When a toy car straddles the edge of a step, a wheel at each end of its middle shaft must catch the edge and pull the belly across. Pupils should also be able to mount it off-centre, with at least four offsets up to 12 mm, and compare the results.

Interfaces, from the shaft's end face:
- shaft: steel hexagon, 2.9 mm across flats, pushed in and pulled out by hand;
- a loose sprocket with a 7 mm hub ends 12.0 mm inboard; it must stay within 0.6 mm of that place in every mounting, without being clamped;
- at most 4.5 mm may stand outboard, as the car is 115 mm wide and the shaft 106 mm long.

The car's belly hangs 15.2 mm below the shaft, and the floor is 40.5 mm below it. Torque is up to 130 mN m at motor stall. Two per car make 100,000 a year.

To meet an edge before the belly does, the tread must reach past 15.2 mm. A radius of 17.3 mm gives 2.1 mm of lead. At the largest offset, 12 mm, the rim swings to 29.3 mm and still clears the floor.

There are seven hexagon bores: one central and six at offsets from 4.3 to 12 mm. Each has its own hub and a step that stops on the shaft's end. The inner three are 11.6 mm deep and their hubs keep the sprocket in place. The outer four are only 6 mm deep, so a bar and a rib of full height stand beside them and do that job. Every mounting leaves the sprocket 0.4 mm.

The part is moulded in ABS with a 1.8 mm disc. Seven straight core pins would grip it hard, so each bore is straight for only 2 mm and drafted from there. Three small ribs in each bore hold the wheel on the shaft.

CAD program (CadQuery, mm):

```python
"""Helper wheel. z = 0 is its outer face. On one of the six off-centre holes it runs as a crank. Each of the seven bores has its own hub and a step that stops on the shaft's end,
so in every setting a long hub, the bar or the rib keeps the centre sprocket in line without clamping it."""

from math import cos, radians, sin, tan
import cadquery as cq

DRAFT = 0.8
SLOPE = tan(radians(DRAFT))
HEX = 2.9
HEX_CORNER = 30
HEX_BORE, HEX_BORE_R = 3, 0.2  # a sliding fit, whose flats carry the torque
CRUSH, CRUSH_RIB_R, CRUSH_RIB_L = 0.07, 0.25, 3  # three short ribs keep a wheel on; it goes on and off with about 35 N
CENTRE_SHAFT_L = 106
HUB_OUT = 41
HELPER_Y, HELPER_R, HELPER_FACE_R, HELPER_DISC, HELPER_TREAD, HELPER_STEP = 54, 17.3, 14.6, 1.8, 3.8, 1.8
HELPER_HUB_D, HELPER_HUB_GAP, HELPER_BAR, HELPER_RIB = 6.4, 0.4, 4.8, 1.4  # a bar joins the row of five hubs, and a rib ties the other two to it
SHORT_HUB, STOP_GAP = 7, 2.2  # the outer holes have short hubs; bar and rib end this far from their centres
CRANK_HOLE_D = 2.3
HELPER_FIT_L = 2  # its bores are straight for this length and drafted from there, so that it strips from seven core pins
INNER_CRANKS, OUTER_CRANKS = [(6, 0), (-4.3, 0)], [(12, 0), (-10.3, 0), (0, 8.8), (0, -7.5)]


def outline(points):
    return cq.Sketch().polygon([*points, points[0]])


def post(x, y, diameter, root, tip):
    """A round boss that has this diameter at its tip and grows toward its root."""
    height = root - tip
    return cq.Workplane(obj=cq.Solid.makeCone(diameter / 2, diameter / 2 + height * SLOPE, height, pnt=cq.Vector(x, y, tip)))


def block(x0, x1, y0, y1, root, tip):
    """A rectangular rib that has this size at its root and narrows toward its tip."""
    lean = abs(tip - root) * SLOPE
    return (
        cq.Workplane("XY", origin=((x0 + x1) / 2, (y0 + y1) / 2, root))
        .rect(x1 - x0, y1 - y0)
        .workplane(offset=tip - root)
        .rect(x1 - x0 - 2 * lean, y1 - y0 - 2 * lean)
        .loft(ruled=True)
    )


def hexagon(flats, z):
    corner = flats / 2 / cos(radians(30))
    angles = [radians(HEX_CORNER + 60 * i) for i in range(6)]
    section = outline([(corner * cos(a), corner * sin(a)) for a in angles]).vertices().fillet(HEX_BORE_R)
    return section.moved(cq.Location(cq.Vector(0, 0, z)))


def hex_bore(z0, z1, fit):
    """A bore for the hexagon shaft, with a lead-in at z0, draft up to where it fits and, at its far end, a crush rib on every second flat."""
    drafted = z1 - z0 - 0.5 - fit
    sections = [(HEX_BORE + 0.6, z0), (HEX_BORE + 2 * SLOPE * drafted, z0 + 0.5), (HEX_BORE, z1 - fit), (HEX_BORE, z1)]
    bore = cq.Workplane("XY").placeSketch(*[hexagon(flats, z) for flats, z in sections]).loft(ruled=True)
    ribs = (
        cq.Workplane("XY", origin=(0, 0, z1))
        .polarArray(HEX / 2 - CRUSH + CRUSH_RIB_R, 0, 360, 3)
        .circle(CRUSH_RIB_R)
        .extrude(-min(CRUSH_RIB_L, z1 - z0 - 0.6))
    )
    return bore.cut(ribs)


under, inside = -HELPER_STEP - HELPER_TREAD, HELPER_FACE_R - 1.5
hub, floor = HUB_OUT + HELPER_HUB_GAP - HELPER_Y, CENTRE_SHAFT_L / 2 - HELPER_Y
hubs = [([(0, 0), *INNER_CRANKS], hub), (OUTER_CRANKS, -SHORT_HUB)]
xs, ys = zip(*OUTER_CRANKS)

section = (
    outline([(0, 0), (HELPER_FACE_R - 0.8, 0), (HELPER_FACE_R, -0.6), (HELPER_FACE_R + 0.1, -HELPER_STEP), (HELPER_R, -HELPER_STEP), (HELPER_R, under), (inside + 1.2, under), (inside, -HELPER_DISC), (0, -HELPER_DISC)])
    .vertices(">X")
    .fillet(1.7)
)
helper = (
    cq.Workplane("XZ")
    .placeSketch(section)
    .revolve(360, (0, 0), (0, 1))
    .union(block(-HELPER_FACE_R, min(xs), -HELPER_BAR / 2, HELPER_BAR / 2, -HELPER_DISC, -SHORT_HUB))
    .union(block(min(xs) + STOP_GAP, max(xs) - STOP_GAP, -HELPER_BAR / 2, HELPER_BAR / 2, -HELPER_DISC, hub))
    .union(block(-HELPER_RIB / 2, HELPER_RIB / 2, min(ys) + STOP_GAP, max(ys) - STOP_GAP, -HELPER_DISC, hub))
)
for places, end in hubs:
    for x, y in places:
        helper = helper.union(post(x, y, HELPER_HUB_D, -HELPER_DISC, end))
for places, end in hubs:
    bore = hex_bore(end, floor, HELPER_FIT_L)
    for x, y in places:
        helper = helper.cut(bore.translate((x, y, 0)))
    helper = helper.cut(cq.Workplane("XY").pushPoints(places).circle(CRANK_HOLE_D / 2).extrude(-floor, both=True))
helper = helper.cut(cq.Workplane("XY").box(2 * inside + 1, 0.6, 2 * 0.3)).cut(cq.Workplane("XY").box(0.6, 2 * inside + 1, 2 * 0.3))

result = helper
```
